Each rear boom of our drone ends in the tail, and a servo lead has to be plugged there by hand before the tail is pushed on. Design the insert that holds the fixed half of that connector in the boom's end.

The boom is a tube with a 23 mm bore. The connector's body is 10 x 6 in section and 12 long. Its mouth must be flush with the tube's end and face out, and its 2 mm lead leaves forward through the tube.

An M3 screw crosses the tube through its axis, 38 mm in from the end. It draws the tail's split clamp shut with up to about 400 N, and must not squash the tube, whose wall is only 1 mm. The connector's longer side lies parallel to that screw.

The insert stays in for good. Two per aircraft, so 200 a year.

Two things are needed in one bore: a seat for the connector, and a strut where the screw would squash the tube. I join them with a sleeve, 22.8 mm outside, 1.5 mm thick and 44 mm long, which is glued in. It is PA12, sintered upright and left bare, since a pocket, a cross post and a thin sleeve in one piece are awkward to machine.

The post crosses the whole bore 38 mm in. It is 6.4 mm thick with a 3.4 mm hole, so 400 N presses on 23 mm² with 17 MPa, which PA12 bears.

At the open end a block 12 mm deep has a 10.2 x 6.2 mm pocket for the connector. The pocket sits 4 mm off the axis, so that the lead can run past the post and not into it. It is open at both ends and has no stop, so the connector is glued in with its mouth flush; otherwise plugging would push it up the tube. The rest of the bore beside the block stays open. A 0.5 mm chamfer on the front edge leads the sleeve into the tube.

The model, in FreeCAD:

```python
"""Plug holder. Bonded into a boom's tail end: it holds the servo's socket, and keeps the tail clamp's screw from crushing the tube.
The origin lies on the tube's axis at its end; y points out of the tube, and x along the screw."""

import FreeCAD as App
import Part
from FreeCAD import Vector

WALL = 1.5  # wall of the sleeve, and of the post round its hole
SLIP = 0.2  # play of a tube or pin in a bonded or drilled hole
LEAD_IN = 0.5
M3_CLEAR = 3.4
SIGNAL = (10, 12, 6)
TUBE_WALL = 1
BOOM_D = 25
REAR_BOOM = (142, 780)
HOLDER_LENGTH = 44
OFF_AXIS = 4
FOOT_SCREW_Y = 742
ALONG_X = Vector(1, 0, 0)
ALONG_Y = Vector(0, 1, 0)


def drum(d, length, start, direction):
    return Part.makeCylinder(d / 2, length, start, direction)


def connector_pocket(size, reach):
    """A way along y for a connector's body."""
    width, height = size[0] + SLIP, size[2] + SLIP
    return Part.makeBox(width, 2 * reach, height, Vector(-width / 2, -reach, -height / 2))


d = BOOM_D - 2 * TUBE_WALL - SLIP
end = Vector(0, -HOLDER_LENGTH, 0)
across = Vector(-d, FOOT_SCREW_Y - REAR_BOOM[1], 0)
inside = drum(d - WALL, HOLDER_LENGTH, end, ALONG_Y)

holder = drum(d, HOLDER_LENGTH, end, ALONG_Y).cut(drum(d - 2 * WALL, HOLDER_LENGTH, end, ALONG_Y))
rim = [
    e
    for e in holder.Edges
    if isinstance(e.Curve, Part.Circle)
    and abs(e.CenterOfMass.y + HOLDER_LENGTH) < 0.001
    and abs(e.Curve.Radius - d / 2) < 0.001
]
holder = holder.makeChamfer(LEAD_IN, rim)

seat_top = SIGNAL[2] / 2 - OFF_AXIS + 2
seat = Part.makeBox(2 * d, SIGNAL[1], d + seat_top, Vector(-d, -SIGNAL[1], -d))
post = drum(M3_CLEAR + 2 * WALL, 2 * d, across, ALONG_X)
holder = holder.multiFuse([inside.common(seat), inside.common(post)]).removeSplitter()

holder = holder.cut(connector_pocket(SIGNAL, SIGNAL[1]).translated(Vector(0, 0, -OFF_AXIS)))
holder = holder.cut(drum(M3_CLEAR, 2 * d, across, ALONG_X))

result = holder.removeSplitter()
Part.show(result)
```
